The cell that keeps a robot's position memory alive must be changed while the robot stays bolted down. It sits on a board of 48 × 60 mm, carried by four stand-offs with M3 studs, 20 mm above and below the centre and 26 mm to either side. The part holds this board and closes the window through which it comes out, 52 mm high and 62 mm wide, in a flat 3 mm plate. Two M5 threads lie behind that plate, 36 mm above and below the centre, reached through clearance holes. Socket flanges to the left and right leave 67.2 mm between them. Loads are only the board's weight and handling; dust and oil mist occur. We build 60 a year.

Lid and board carrier can be one flat piece: undo two screws and the board comes out with it. I laser cut it from 3 mm S235, then tumble and paint it.

The width is set by the sockets. At 66 mm it leaves 0.6 mm to each flange and overlaps the window by 2 mm at each side. That keeps dust off but is no seal, which is this part's weak point. The height of 88 mm has room for the M5 holes, 8 mm from the edge to their centres.

Four M3 threads take the stand-offs' studs directly. With 3 mm of steel they have six turns, plenty for a small board, and no nuts can drop into the base.

The model, in FreeCAD:

```python
"""Battery hatch. From its centre x runs upward and y across; z = 0 lies on the plate, and z points outward."""

import FreeCAD as App
import Part
from FreeCAD import Vector

CLEARANCE = {3: 3.4, 4: 4.5, 5: 5.5, 6: 6.6, 8: 9, 10: 11}


def grid(xs, ys):
    return tuple((x, y) for x in xs for y in ys)


def drill(part, *patterns):
    """Cuts hole patterns into the part that is being built."""
    cutters = []
    for at, d in patterns:
        for x, y in at:
            cutters.append(Part.makeCylinder(d / 2, PANEL_THICK + 2, Vector(x, y, -1)))
    return part.cut(cutters)


PANEL, PANEL_THICK, PANEL_BOLTS = (204, 88), 3, grid((-36, 36), (-93, 0, 93))
BOARD_BOLTS = grid((-20, 20), (-26, 26))
HATCH = (PANEL[1], 66)
HATCH_HOLES = (tuple(p for p in PANEL_BOLTS if p[1] == 0), CLEARANCE[5])
HATCH_TAPS = (BOARD_BOLTS, 3)  # Tapped ones are drawn at the thread's diameter.


def plate(size, radius, thickness, *holes):
    length, width = size
    part = Part.makeBox(length, width, thickness, Vector(-length / 2, -width / 2, 0))
    corners = [e for e in part.Edges if e.BoundBox.ZLength > thickness / 2]
    part = part.makeFillet(radius, corners)
    return drill(part, *holes)


result = plate(HATCH, 4, PANEL_THICK, HATCH_HOLES, HATCH_TAPS)
Part.show(result)
```
